A moulded plastic clamp has to stay fixed to a laminated steel core inside a running engine, and this part holds it there. The core has a plain 4.2 mm hole, 26 mm deep. Above it the clamp has a 4.7 mm hole, countersunk to 5.3 mm, whose seat lies 5.6 mm off the core's face in a pocket 8.2 mm across. The part goes in from the clamp's side only, and may stand at most 2.8 mm above the seat, since a rotor spins beyond. It sees oil at 150 °C and steady vibration, and must never work loose. One goes into each of 100,000 machines a year.

With access from one side and a plain hole, I drive in a knurled pin with a head. A screw would need a tapped hole across thin sheet edges, and a lock against vibration.

The pin is cold headed from C10C wire, which forms easily and can then be case-hardened so that its rolled knurl cuts into the core. The shank is 4.28 mm, 0.08 mm over the hole before the knurl is counted. At 15 mm long it reaches 15 − 5.6 = 9.4 mm into the steel. Its tip tapers to 3.5 mm over 1.2 mm, to start it straight.

The head is 7.6 mm across and 1.4 mm high, half the height allowed, and bears on about 1.2 mm of plastic all round. A 0.5 mm fillet under it sits in the clamp's countersink. The top has a shallow dish.

The part in CadQuery (millimetres):

```python
"""Drive rivet."""

import cadquery as cq

PEG_HOLE_D = 4.2
RIVET_HEAD_D = 7.6
RIVET_HEAD_H = 1.4
RIVET_L = 15
RIVET_NECK_R = 0.5
RIVET_D = PEG_HOLE_D + 0.08  # its knurl, 4.5 over the crests, is drawn plain


def rivet_outline():
    """r, z; the head bears on z = 0."""
    head, shank = RIVET_HEAD_D / 2, RIVET_D / 2
    return [(0, -RIVET_L), (shank - 0.4, -RIVET_L), (shank, 1.2 - RIVET_L), (shank, 0), (head, 0), (head, RIVET_HEAD_H - 0.4),
            (head - 0.4, RIVET_HEAD_H), (1.6, RIVET_HEAD_H), (1.2, RIVET_HEAD_H - 0.3), (0, RIVET_HEAD_H - 0.3)]


rivet = (
    cq.Workplane("XZ")
    .polyline(rivet_outline())
    .close()
    .revolve(360, (0, 0), (0, 1))
    .faces("%CYLINDER")
    .faces("<Z")
    .edges(">Z")
    .fillet(RIVET_NECK_R)
)

result = rivet
```
